- Outer skin of a home gym seat.
- Board: 461 x 296 x 12 mm plywood with 5 mm corner radii.
- Foam: 34 mm thick, glued on the board with the same outline. Its top edges have a 3 mm radius.
- Below, the board rests directly on two cross tubes. Their ends reach 109 mm either side of the seat's long centre line, so nothing may lie between board and tubes.
- A 1,335 N user sits, slides and sweats on it for an hour a day, and wipes it clean.
- Two seats in each gym, 40,000 covers a year.

Sweat and wiping call for a closed surface, and the rounded foam for a skin that stretches. Vinyl on a knitted back, 2 mm thick, gives both. It is pulled over foam and board and stapled underneath, which needs no sewn corners on so shallow a pad.

The cover wraps 20 mm under the board's edge, enough for a row of staples. Its inner edge lies about 127 mm from the long centre line, more than 17 mm clear of the cross tubes' ends, so the board still sits directly on the tubes.

That inner edge is skived to a slope on the side toward the board. Fitted, the cover measures 465 x 300 mm and 50 mm high.

The model, in CadQuery:

```python
"""Seat cover."""

import cadquery as cq

SEAT = (465, 300)
PAD_T = 50
BOARD = 12
VINYL = 2
WRAP = 22


def inside(size, by):
    return [s - 2 * by for s in size]


def rounded(size, radius):
    return cq.Sketch().rect(*size).vertices().fillet(radius)


def foam(size):
    return (
        cq.Workplane("XY", origin=(0, 0, BOARD))
        .placeSketch(rounded(inside(size, VINYL), 5))
        .extrude(PAD_T - BOARD - 2 * VINYL)
        .faces(">Z")
        .edges()
        .fillet(3)
    )


SKIVE = 35  # of the cover's edge
size = SEAT

board = (
    cq.Workplane("XY")
    .placeSketch(rounded(inside(size, VINYL), 5))
    .extrude(BOARD)
)
opening = (
    cq.Workplane("XY")
    .placeSketch(rounded(inside(size, WRAP), 20))
    .extrude(-VINYL, taper=SKIVE)
)

skin = (
    cq.Workplane("XY", origin=(0, 0, -VINYL))
    .placeSketch(rounded(size, 5 + VINYL))
    .extrude(PAD_T)
    .faces(">Z")
    .edges()
    .fillet(3 + VINYL)
    .faces("<Z")
    .edges()
    .fillet(VINYL)
    .cut(foam(size))
    .cut(board)
    .cut(opening)
)

result = skin
```
